- Passes the landing loads of a 2.9 kg drone from its wheel wires into its frame. Datum: centre of the face the wires press on, in the belly; x aft, y right, z up.
- Two 4 mm spring wires cross under that face at x −22 and +22. A clamp holds them with four 2.9 mm tapping screws from below, at x ±15, y ±20.
- Plywood tray above: underside at z 22, glued to this part.
- Plywood side frames, 2 mm thick: inner faces at y ±47. Each has two slots centred at x ±23, 16.2 mm long, free from z 20 to 22, with wood below and the tray's tab above.
- Foam belly: its opening for the tub is 62.1 x 60.1 mm. Beside the opening, under the arms, the foam's top is at z 13.
- Worst landing: 43 N up on one wheel, at x −35 and 138 mm to the side. It puts about 58 N on the front slot and 25 N on the rear slot of that side.
- Grass, dirt, dry weather. 3,000 a year.

A one-sided landing tries to twist this part out of the belly, so it has to reach both side frames. It is a tub of 62 x 60 mm, 22 mm deep, with four arms that run out under the tray and end as tenons in the frames' slots. Upward load presses a tenon on the tray's tab, downward load on the wood. At 58 N on 16 x 2 mm the bearing pressure is 1.8 MPa.

The arms are only 1.95 mm thick, to fit the slots. Alone they would see 58 N × 18 mm / 10 mm³ = 104 MPa at the tub. The tub's end walls therefore run on beneath them as gussets, about 9 mm deep at the root, which brings it down to some 30 MPa.

PA6-GF30 is stiff and holds screw threads, and injection moulding forms tub, arms and bosses together. Walls are 1.6 and 1.2 mm, the floor 2 mm. Two ribs join the four 6.2 mm screw bosses. The floor has a window of 36 x 32 mm.

The part in CadQuery (millimetres):

```python
"""Gear seat. A tub let into the belly; its end walls run on as gussets under four arms, whose tenons sit in closed mortises of the side frames.
The brief's datum lies at (230, 0, 98) here; the axes run the same way."""

from math import radians, tan
import cadquery as cq

DRAFT = 0.75
WALL, THIN_WALL = 1.6, 1.2  # the tub's end walls and its side walls
BIG_PILOT = 2.3
BAY_Y = 47
PLY = 2
TRAY_Z = 120
KEEL_Z = 111
TAB = 16
GEAR_X, GEAR_Y, GEAR_Z = (199, 261), 30, 98
GEAR_SCREWS = [(x, y) for x in (215, 245) for y in (-20, 20)]

MID_X = sum(GEAR_X) / 2
LENGTH = GEAR_X[1] - GEAR_X[0]


def hanging(x, length, width, depth, r=0):
    """A block centred on (x, 0) that hangs from the tray and narrows downwards by the draft."""
    profile = cq.Sketch().rect(length, width)
    if r:
        profile = profile.vertices().fillet(r).reset()
    plane = cq.Plane(origin=(x, 0, TRAY_Z), xDir=(1, 0, 0), normal=(0, 0, -1))
    return cq.Workplane(plane).placeSketch(profile).extrude(depth, taper=DRAFT)


def cone(d, height, draft, direction):
    """A round bar, d across at its start, narrowing by the draft."""
    return cq.Solid.makeCone(d / 2, d / 2 - height * tan(radians(draft)), height, cq.Vector(0, 0, 0), cq.Vector(*direction))


def at_screws(shape, z):
    return (
        cq.Workplane("XY", origin=(0, 0, z))
        .pushPoints(GEAR_SCREWS)
        .eachpoint(lambda loc: shape.moved(loc), True)
    )


# tub, arms and gussets
part = hanging(MID_X, LENGTH, 2 * GEAR_Y, TRAY_Z - GEAR_Z, r=1.5)
for end, way in zip(GEAR_X, (1, -1)):
    part = part.union(hanging(end + way * TAB / 2, TAB, 2 * (BAY_Y + PLY), PLY - 0.05))
    gusset = (
        cq.Workplane("YZ", origin=(end, 0, 0))
        .polyline([(-BAY_Y, TRAY_Z), (-BAY_Y, TRAY_Z - 4), (-GEAR_Y, KEEL_Z + 0.2), (GEAR_Y, KEEL_Z + 0.2), (BAY_Y, TRAY_Z - 4), (BAY_Y, TRAY_Z)])
        .close()
        .extrude(way * 3)
    )
    part = part.union(gusset.intersect(hanging(end + way, 2, 2 * (BAY_Y - 0.1), TRAY_Z - KEEL_Z)))

# inside of the tub and the window in its floor
part = part.cut(hanging(MID_X, LENGTH - 2 * WALL, 2 * (GEAR_Y - THIN_WALL), TRAY_Z - GEAR_Z - 2, r=1))
window = cq.Workplane("XY", origin=(MID_X, 0, GEAR_Z)).rect(36, 32).extrude(2).edges("|Z").fillet(5)
part = part.cut(window)

# ribs through the screw bosses
for y in sorted({y for _, y in GEAR_SCREWS}):
    rib = (
        cq.Workplane("XY", origin=(MID_X, y, GEAR_Z + 1))
        .placeSketch(cq.Sketch().rect(LENGTH - 2, 1.4))
        .extrude(7, taper=DRAFT)
    )
    part = part.union(rib)

# screw bosses and their pilots
part = part.union(at_screws(cone(6.2, 8, DRAFT, (0, 0, 1)), GEAR_Z + 1))
part = part.cut(at_screws(cone(BIG_PILOT + 0.05, 9, 0.5, (0, 0, -1)), GEAR_Z + 9))

result = part
```
